A robot's turret is turned on its base by a motor beside a hollow reducer. This part takes the motor's torque into the reducer's input sleeve.

1. Motor pinion: 25 teeth, module 2, 20 degree pressure angle, 17 mm wide. Its axis is 125 mm from the sleeve's.
2. Reduction from pinion to sleeve: 4:1.
3. Sleeve: steel, 80.08 mm across over a seat 15 mm long, against a 90 mm shoulder, with a 64 mm bore. It carries a low key 8 mm wide and 14 long that stands 1.9 mm proud.
4. The ceiling is 18 mm above the shoulder.
5. Peak torque on the sleeve is 200 N m, in both directions, at up to 930 rpm.
6. The mesh may have 0.2 mm of backlash.
7. It runs in grease. 300 a year.

Four times 25 teeth makes 100, and (25 + 100) × 2 / 2 gives the 125 mm centre distance without profile shift. The blank is 204 mm across and 15 mm wide, the full length of the sleeve's seat, which leaves 3 mm to the ceiling.

At 200 N m the tooth force is 200 / 0.1 = 2 kN. Over 15 mm of module 2 teeth that bends them at roughly 150 MPa, in both directions. I use 42CrMo4, hobbed, with only the teeth induction-hardened. Each tooth is 0.1 mm thin, this gear's half of the allowed backlash, so the flanks need no grinding after hardening.

The 80 mm bore is ground after hardening and shrunk onto the sleeve with 0.08 mm of interference. On the sleeve's 8 mm wall that presses at some 35 MPa, and with a friction of 0.12 the fit carries nearly 600 N m, three times the peak. A broached keyway, 8 mm wide and 2 deep, is only a safeguard: between its round ends the key has 6 mm of straight flank, 1.9 mm high, which alone would bear the 5 kN at about 440 MPa, too much for a load that reverses. The shrink fit also holds the gear in place, so it needs no hub or set screw.

The part in CadQuery (millimetres):

```python
"""Centre gear."""

import math
import cadquery as cq


def polar(r, angle):
    return r * math.cos(math.radians(angle)), r * math.sin(math.radians(angle))


LEAD_IN = 0.5
TUBE_KEY = {"w": 8, "in_hub": 2}  # DIN 6885 A
S_MODULE = 2
S_TEETH = 100
OUTER = S_MODULE * (S_TEETH + 2)
BORE = 80
WIDTH = 15


def turn_steps(outer, bore, width):
    """A ring with a lead-in on every corner."""
    r, b = outer / 2, bore / 2
    profile = [
        (r - LEAD_IN, 0),
        (r, LEAD_IN),
        (r, width - LEAD_IN),
        (r - LEAD_IN, width),
        (b + LEAD_IN, width),
        (b, width - LEAD_IN),
        (b, LEAD_IN),
        (b + LEAD_IN, 0),
    ]
    return cq.Workplane("XZ").polyline([(-x, z) for x, z in profile]).close().revolve(360, (0, 0), (0, 1))


def keyway(bore, key, width):
    """A hub's keyway, toward +x."""
    reach = bore / 2 + key["in_hub"]
    return cq.Workplane("XY").center(reach / 2, 0).rect(reach, key["w"]).extrude(width)


BACKLASH = 0.05


def half_tooth(module, teeth, r, backlash=BACKLASH):
    """Half the angle that a 20 degree involute tooth takes at radius r."""
    pitch_r, pressure = module * teeth / 2, math.radians(20)
    roll = math.acos(min(pitch_r * math.cos(pressure) / r, 1))
    return math.degrees((math.pi / 2 - backlash) / teeth + math.tan(pressure) - pressure - math.tan(roll) + roll)


def tooth_gaps(module, teeth, width):
    """The gaps between spur teeth; one tooth stands on +x."""
    radii = [module * (teeth / 2 + k) for k in (-1.25, -0.1, 1.1)]
    flanks = [
        [polar(r, 360 * k / teeth + s * half_tooth(module, teeth, r)) for r in radii[::-s]]
        for k in range(teeth)
        for s in (-1, 1)
    ]
    gaps = cq.Workplane("XY").circle(radii[-1] + module).moveTo(*flanks[0][0])
    for k, (start, middle, end) in enumerate(flanks):
        if k:
            gaps = gaps.lineTo(*start)
        gaps = gaps.threePointArc(middle, end)
    return gaps.close().extrude(width)


result = (
    turn_steps(OUTER, BORE, WIDTH)
    .cut(tooth_gaps(S_MODULE, S_TEETH, WIDTH))
    .cut(keyway(BORE, TUBE_KEY, WIDTH))
)
```
